The rear of a robot's elbow housing opens on a belt drive. Close it, and give the cables behind it something to hold on to. Seen from behind, the datum is the roll axis, x to the right, y up.

The opening runs from x = -93 to 36 and y = -32 to 58. The machined face round it reaches from -106 to 67 and from -41 to 71, with rounded corners. Tapped M4 holes lie at (-88, 58), (-90, -30), (-45, 64), (43, 45) and (43, -15). A cast box sits behind the cover on the same screws.

On the axis, an 18 mm plastic cable tube turns half a turn either way and needs steadying. A fixed lead tube with a 21.6 mm end comes through at (16, 37). Inside the box, a cable clamp takes two M3 screws at (-21, ±10) and a plug holder two at (-52.5, ±14). An M5 earth screw is wanted at (20, -23). Cable pull is light. 300 a year.

This is a guard and a mounting board in one, and both ask only for a flat plate. I laser-cut it from 5052 aluminium, 4 mm thick, so that it stays flat between its screws and has metal for the M5 earth thread.

The outline is 155 by 110 mm with 24 mm corners. It overlaps the opening by at least 8 mm on every side.

The hole on the axis is 18.6 mm, which leaves the turning tube 0.3 mm all round: close enough to steady it, loose enough not to grip. The lead tube's hole is 22 mm. Cable clamp and plug holder are screwed on from the belt side through four 3.4 mm holes, so the wiring can be prepared on the cover at the bench. The five M4 holes are plain, because the same screws pass through the box, the cover and into the housing.

CAD program (CadQuery, mm):

```python
"""Elbow cover, seen from behind. The roll axis is at x = 0, y = ELBOW_RISE, so y here is 115 more than in the brief; z = 0 lies on the housing."""

import cadquery as cq

ELBOW_RISE = 115
CLEAR = {3: 3.4, 4: 4.5, 5: 5.5, 6: 6.6, 8: 9, 10: 11, 12: 13.5, 16: 18, 25: 25.5, 32: 32.5}

LEAD_HOLE_AT = (16, 152)
LEAD_HOLE_D = 22
REAR_COVER, REAR_COVER_R, REAR_COVER_T = (-103, 75, 52, 185), 24, 4
REAR_HOLES = [(-88, 173), (-90, 85), (-45, 179), (43, 160), (43, 100)]
LEAD_CLAMP_AT = (-21, ELBOW_RISE)
LEAD_CLAMP_PITCH = 20
COUPLINGS_AT = (-52.5, ELBOW_RISE)
COUPLINGS_PITCH = 28
COVER_BOND, COVER_BOND_D = [(20, 92)], 5
TUBE_D = 18
TUBE_PLAY = 0.6


def pair(at, pitch):
    return [(at[0], at[1] + way * pitch / 2) for way in (-1, 1)]


REAR_FIXINGS = pair(LEAD_CLAMP_AT, LEAD_CLAMP_PITCH) + pair(COUPLINGS_AT, COUPLINGS_PITCH)

x0, y0, x1, y1 = REAR_COVER

result = (
    cq.Workplane("XY")
    .center((x0 + x1) / 2, (y0 + y1) / 2)
    .rect(x1 - x0, y1 - y0)
    .extrude(REAR_COVER_T)
    .edges("|Z")
    .fillet(REAR_COVER_R)
    .faces(">Z")
    .workplane(origin=(0, 0, 0))
    .pushPoints([(0, ELBOW_RISE)])
    .hole(TUBE_D + TUBE_PLAY)
    .pushPoints([LEAD_HOLE_AT])
    .hole(LEAD_HOLE_D)
    .pushPoints(REAR_HOLES)
    .hole(CLEAR[4])
    .pushPoints(REAR_FIXINGS)
    .hole(CLEAR[3])
    .pushPoints(COVER_BOND)
    .hole(COVER_BOND_D)
)
```
